Between a ceramic pressure cell and the flat brass ring that holds it down, a gap of 2 mm has to be bridged. Heights run down from the ring's face, which has a 26.8 mm bore. The steel housing has a 32.2 mm bore, with a slot 4 mm wide at 180° that reaches radius 19.5 and 3.5 mm down. The cell's back lies at 2 mm and has a notch 4 mm wide, 1.5 mm deep, from radius 14.5 outward; notch and slot must stay in line. Contact pins stand up to radius 12.5. The piece passes on 300 N at up to 60 °C, and its height sets the squeeze of a 2 mm O-ring below the cell. 2,000 a year; moulds must open straight.

Height is what counts: an error of 0.05 mm changes the O-ring's squeeze by 2.5%. PPS with 40% glass moulds to size and creeps little. The 300 N spread over about 235 mm² under the brass ring make only 1.3 MPa.

The ring is 32.1 mm outside, which centres it in the housing, with a 26.4 mm bore that clears the pins by 0.7 mm. One tab does the keying. It is 3.9 mm wide, runs from radius 14.7 to 18 and drops 1.2 mm below the ring, so it sits in slot and notch at once and bottoms in neither.

All of it hangs from one flat face with 0.6° of draft, so the mould parts there and opens straight. The gate sits at the tab's tip, where nothing bears and a stub does no harm.

The model, in CadQuery:

```python
"""Spacer. It hangs from its flat upper face."""

import math

import cadquery as cq

SEAT_PLAY = 0.1
NOTCH_X = -14.5
SPACER_D, SPACER_BORE, SPACER_T = 32.1, 26.4, 2
TAB_W, TAB_X, TAB_DROP = 3.9, -18, 1.2  # the spacer's tab keys the cell's notch to a slot in the body
DRAFT = 0.6

slope = math.tan(math.radians(DRAFT))

# The ring: both its walls draft towards the lower face
ring_inset = SPACER_T * slope
ring = (
    cq.Workplane("XZ")
    .polyline(
        [
            (SPACER_BORE / 2, 0),
            (SPACER_D / 2, 0),
            (SPACER_D / 2 - ring_inset, -SPACER_T),
            (SPACER_BORE / 2 + ring_inset, -SPACER_T),
        ]
    )
    .close()
    .revolve(360, (0, 0, 0), (0, 1, 0))
)

# The tab, drafted on all four sides
tab_end = NOTCH_X - 2 * SEAT_PLAY
tab_l = tab_end - TAB_X
tab_h = SPACER_T + TAB_DROP
tab_inset = tab_h * slope
tab = (
    cq.Workplane("XY", origin=((TAB_X + tab_end) / 2, 0, 0))
    .rect(tab_l, TAB_W)
    .workplane(offset=-tab_h)
    .rect(tab_l - 2 * tab_inset, TAB_W - 2 * tab_inset)
    .loft(ruled=True)
)

result = ring.union(tab)
```
